Between the upper arm and forearm of a toy rover's claw arm sits a joint piece that lets the forearm both swivel about the upper arm and fold, and holds it wherever a child leaves it. The upper arm ends in a pin 2.3 mm thick with 5.2 mm free between its shoulders; the forearm has a snap clip 5 mm wide with a 2.21 mm bore, whose middle belongs 7.3 mm below that pin, square to it. The forearm weighs under 1 g and reaches about 25 mm. With two to a rover, 200,000 are needed a year.

The two motions need two crossed axes, so the piece is a clip above and a stem below. The clip is 5 mm wide, which leaves 0.1 mm at each shoulder. Its bore is 2.21 mm on a 2.3 mm pin, and that squeeze must hold less than 0.3 mN·m (1 g x 9.81 x 25 mm).

The pin enters through a 1.7 mm throat, so each jaw gives 0.3 mm. A keyhole slot under the bore lets the jaws spring from the foot of the clip, where short jaws would be too stiff.

The stem is 2.3 mm thick and 5.2 mm long, with its middle 7.3 mm below the upper pin. A 4 mm flange keeps the forearm's clip on.

ABS springs well enough for this. The mould opens along the clip and parts through the stem's middle, so neither bore nor flange needs a slide.

The part in CadQuery (millimetres):

```python
"""Elbow link. Its clip lies along x; the stem hangs down."""

import cadquery as cq

WALL = 1.2
DRAG = 0.09  # the clip's bore is this much smaller than the pin, on the diameter, so that the jaws stay sprung and hold the pose; it is set at the mould's trial
CLIP_W = 5
CLIP_PIN_D = 2.3
FLANGE_R = 2
ELBOW_DROP = 7.3
LINK_MOUTH = 1.7

half, pin, mouth, base = CLIP_W / 2, CLIP_PIN_D / 2, LINK_MOUTH / 2, ELBOW_DROP - CLIP_W / 2 - 0.1

clip = (
    cq.Workplane("XY")
    .box(CLIP_W, CLIP_W, 2.3 + base)
    .edges("|X")
    .fillet(0.7)
    .translate((0, 0, (2.3 - base) / 2))
)
opening = (
    cq.Workplane("YZ")
    .circle(pin - DRAG / 2)
    .extrude(half, both=True)
    .polyline([(-mouth, 0), (mouth, 0), (mouth, 1.1), (1.4, 2.4), (-1.4, 2.4), (-mouth, 1.1)])
    .close()
    .extrude(half, both=True)
)
# a keyhole lets the jaws spring from the foot of the clip
keyhole = (
    cq.Workplane("YZ")
    .moveTo(0, -2.9 / 2)
    .rect(1, 2.9)
    .extrude(half, both=True)
    .moveTo(0, -2.75)
    .slot2D(2.4, 1.2)
    .extrude(half, both=True)
)

end = ELBOW_DROP + half + 0.1
stem = (
    cq.Workplane("XZ")
    .polyline([
        (0, -base),
        (pin, -base),
        (pin, -end),
        (FLANGE_R, -end),
        (FLANGE_R, -end - 0.9),
        (FLANGE_R - 0.3, -end - WALL),
        (0, -end - WALL),
    ])
    .close()
    .revolve(360, (0, 0, 0), (0, 1, 0))
)

result = clip.cut(opening).cut(keyhole).union(stem)
```
